A pair of toothed discs, 28 mm apart, pulls the track of a small robot; this is the one next to the motor, and it takes the drive from the hub. The hub is 12 mm across with a flat 5.2 mm from its axis, and passes through. Three M3 spacers join the discs: with the flat at 90 degrees, they stand at 0, 120 and 240 degrees, 11.3, 10.5 and 10.5 mm from the axis. The track has a pitch of 7.9 mm and round hinge knuckles 3.6 mm across; the teeth enter windows 2.8 mm wide. One turn must move it 158 mm. Peak torque is 1.0 N m. Both discs' teeth must be in line when assembled by hand. 2,000 are made yearly.

158 mm a turn at 7.9 mm pitch means 20 teeth, on a pitch radius of 25.25 mm. The disc is 2 mm thick, which leaves 0.4 mm each side in the track's windows. At 2,000 a year I have it laser cut from 5052-H32, then tumbled to take the burr off the teeth, and anodised.

The tooth gaps have a 1.95 mm radius for the 1.8 mm knuckles, with flanks opening at 30 degrees, and the tips end at 55 mm diameter. The bore is a D, 12.2 mm with its flat at 5.3 mm, so the disc slides on by hand. At 1.0 N m the edge of the flat takes up to 333 N on a 3 mm lever; that is where wear will show.

Close 3.1 mm screw holes and the odd radius of one of them prevent a wrong tooth position. A 2.8 mm index hole takes a setting pin through both discs.

CAD program (CadQuery, mm):

```python
"""Inner sprocket."""

from math import cos, pi, radians, sin, sqrt
import cadquery as cq

SPROCKET_HOLE = 3.1
DISC_T = 2
LINK_PITCH = 7.9
KNUCKLE_R = 1.8
TEETH, SPROCKET_D, SEAT_R, FLANK_ANGLE = 20, 55, 1.95, 30
PITCH_R = LINK_PITCH / 2 / sin(pi / TEETH)
INDEX_R = 17.5
INDEX_D = 2.8
SPROCKET_SCREW_R = [11.3, 10.5, 10.5]  # the screw by the index hole stands further out, so the discs only go together with their teeth in line
SPROCKET_WINDOW = (13, 20, 62, 1)
HUB_D = 12
HUB_PLAY = 0.2
HUB_FLAT = 5.2


def polar(radius, angle, centre=(0, 0)):
    return centre[0] + radius * cos(radians(angle)), centre[1] + radius * sin(radians(angle))


def ring_of_three(radii):
    return [polar(radius, 120 * k) for k, radius in enumerate(radii)]


def spoke_windows(inner, outer, angle, corner):
    """Three curved windows, between spokes at 0, 120 and 240 degrees."""
    first, last = 60 - angle / 2, 60 + angle / 2
    window = (
        cq.Workplane("XY")
        .moveTo(*polar(inner, first))
        .threePointArc(polar(inner, 60), polar(inner, last))
        .lineTo(*polar(outer, last))
        .threePointArc(polar(outer, 60), polar(outer, first))
        .close()
        .extrude(DISC_T)
        .edges("|Z")
        .fillet(corner)
    )
    return [window.rotate((0, 0, 0), (0, 0, 1), 120 * k) for k in range(3)]


def sprocket_blank():
    """Teeth, windows, screw holes and the index hole that lines up the teeth of both discs."""
    seat = (PITCH_R - KNUCKLE_R + SEAT_R, 0)
    upper, lower = polar(SEAT_R, 90 + FLANK_ANGLE, seat), polar(SEAT_R, -90 - FLANK_ANGLE, seat)
    gap = (
        cq.Workplane("XY")
        .moveTo(*upper)
        .threePointArc(polar(SEAT_R, 180, seat), lower)
        .lineTo(*polar(4.5, -FLANK_ANGLE, lower))
        .lineTo(*polar(4.5, FLANK_ANGLE, upper))
        .close()
        .extrude(DISC_T)
    )
    blank = (
        cq.Workplane("XY")
        .circle(SPROCKET_D / 2)
        .pushPoints(ring_of_three(SPROCKET_SCREW_R))
        .circle(SPROCKET_HOLE / 2)
        .pushPoints([(INDEX_R, 0)])
        .circle(INDEX_D / 2)
        .extrude(DISC_T)
    )
    for k in range(TEETH):
        blank = blank.cut(gap.rotate((0, 0, 0), (0, 0, 1), 360 / TEETH * k))
    for window in spoke_windows(*SPROCKET_WINDOW):
        blank = blank.cut(window)
    return blank


hub_r = (HUB_D + HUB_PLAY) / 2
flat_y = HUB_FLAT + HUB_PLAY / 2
flat_x = sqrt(hub_r**2 - flat_y**2)
hub = (
    cq.Workplane("XY")
    .moveTo(-flat_x, flat_y)
    .threePointArc((0, -hub_r), (flat_x, flat_y))
    .close()
    .extrude(DISC_T)
)

result = sprocket_blank().cut(hub)
```
